Design a pinion that runs at 4,590 rpm on a fixed, hardened pin of 2.005 mm, greased, and takes up to 0.087 N·m in either direction, when the motor stalls.

Heights start at the deck face it rests on. A wheel 1 mm thick is fixed to it from 0 to 1.0 and drives it; that wheel's hole will follow your outline. It drives a wheel of 48 teeth, module 0.3, 20°, shifted -0.5, at 9 mm and heights 1.3 to 2.9, four times slower.

Another gear on the pin starts at 3.2 and rests on this one. Upside down, the pair can sink 0.2 away from the deck. A large output gear also has its underside at 3.2, and its tips come within 2.25 mm of the pin's axis. They must never touch.

Only a thirteenth of this gear's play reaches the output. 4,000 a year.

Twelve teeth at module 0.3, shifted +0.5, give tips 4.44 across and roots of 3.15. The bore is reamed to 2.05 before hardening. It leaves 0.55 under the teeth and enough play for the hardening scatter, which the output hardly feels.

The teeth push with 48 N, and the bore rubs on a hard pin, so I choose 16MnCr5, turned, hobbed and case-hardened.

The lowest 1.0 mm of the teeth is turned down to 3.915 and pressed into the wheel. The step above it stops the wheel.

The pinion is 3.1 long, which leaves 0.1 under the next gear. When it shifts by 0.2, its top stands 0.1 beside the output gear, whose tips would pass only 0.03 from its own. A 0.3 chamfer on the top of the teeth opens that to about 0.15 and barely touches the working face.

The model, in build123d:

```python
"""First pinion."""

import math
from collections import namedtuple
from build123d import *

LEAD_IN = 0.2  # length of the stub's lead-in, which is half as deep
Mesh = namedtuple("Mesh", "module pinion wheel width thinning")  # teeth of each gear, the wheel's width, and what comes off each tooth for backlash
MESH_1 = Mesh(0.3, 9, 51, 1, 0.015)
MESH_2 = Mesh(0.3, 12, 48, 1.6, 0.015)
PRESSURE_ANGLE, SHIFT, TIP_CUT = 20, 0.5, 0.1  # in modules: pinions are shifted out and their tips shortened, wheels are shifted in
FIRST_BORE = 2.05  # runs fast, and the output sees only a thirteenth of its play
PRESS = 0.015  # interference of the stub in its wheel, on the diameter
FIRST_PINION_L = 3.1
FIRST_SOCKET_D = 3.9
FIRST_TIP_CHAMFER = 0.3  # clears the output gear's teeth when the first gear rises in its end play
UP = (Align.CENTER, Align.CENTER, Align.MIN)


def polar(radius, degrees):
    return radius * math.cos(math.radians(degrees)), radius * math.sin(math.radians(degrees))


def tip_diameter(mesh, pinion):
    return mesh.module * (mesh.pinion + 2 * (1 + SHIFT - TIP_CUT) if pinion else mesh.wheel + 2 * (1 - SHIFT))


def flank(mesh, pinion, steps=4):
    """Radius and half angle of an involute tooth of the mesh's pinion or wheel, from root to tip."""
    module, alpha = mesh.module, math.radians(PRESSURE_ANGLE)
    teeth, shift = (mesh.pinion, SHIFT) if pinion else (mesh.wheel, -SHIFT)
    pitch_r = module * teeth / 2
    base_r = pitch_r * math.cos(alpha)
    root_r = pitch_r + module * (shift - 1.25)
    tip_r = tip_diameter(mesh, pinion) / 2
    at_base = (module * (math.pi / 2 + 2 * shift * math.tan(alpha)) - mesh.thinning) / (2 * pitch_r) + math.tan(alpha) - alpha
    first, last = (math.sqrt(max((r / base_r) ** 2 - 1, 0)) for r in (root_r, tip_r))
    rolls = [math.sqrt(first**2 + (last**2 - first**2) * k / steps) for k in range(steps + 1)]
    points = [(base_r * math.hypot(1, t), math.degrees(at_base - t + math.atan(t))) for t in rolls]
    return [(root_r, points[0][1]), *points[1:]]


def toothed(side, teeth):
    """A gear's outline from one flank, with a tooth on +x."""
    (root_r, root_half), (tip_r, _) = side[0], side[-1]
    edges = []
    for k in range(teeth):
        mid, step = 360 * k / teeth, 360 / teeth
        rising = [Vector(polar(r, mid - half)) for r, half in side]
        falling = [Vector(polar(r, mid + half)) for r, half in reversed(side)]
        edges += [Edge.make_spline(rising), Edge.make_three_point_arc(rising[-1], polar(tip_r, mid), falling[0]), Edge.make_spline(falling),
                  Edge.make_three_point_arc(falling[-1], polar(root_r, mid + step / 2), polar(root_r, mid + step - root_half))]
    return Face(Wire(edges))


def pinion_outline(mesh):
    return toothed(flank(mesh, True), mesh.pinion)


def stubbed_pinion(mesh, length, socket_d, stub_l, stub_on_top=False):
    """A pinion whose teeth are turned down at one end, where they are pressed into its wheel; that end has a lead-in."""
    stub_r = (socket_d + PRESS) / 2
    side = [(0, 0), (stub_r - LEAD_IN / 2, 0), (stub_r, LEAD_IN), (stub_r, stub_l), (socket_d, stub_l), (socket_d, length), (0, length)]
    with BuildPart() as pinion:
        extrude(pinion_outline(mesh), length)
        with BuildSketch(Plane.XZ):
            Polygon(*[(r, length - z if stub_on_top else z) for r, z in side], align=None)
        revolve(axis=Axis.Z, mode=Mode.INTERSECT)
    return pinion.part


top_r = tip_diameter(MESH_2, True) / 2 - FIRST_TIP_CHAMFER
with BuildPart() as pinion:
    add(stubbed_pinion(MESH_2, FIRST_PINION_L, FIRST_SOCKET_D, MESH_1.width))
    Cone(top_r + FIRST_PINION_L, top_r, FIRST_PINION_L, align=UP, mode=Mode.INTERSECT)
    Hole(FIRST_BORE / 2)

result = pinion.part
```
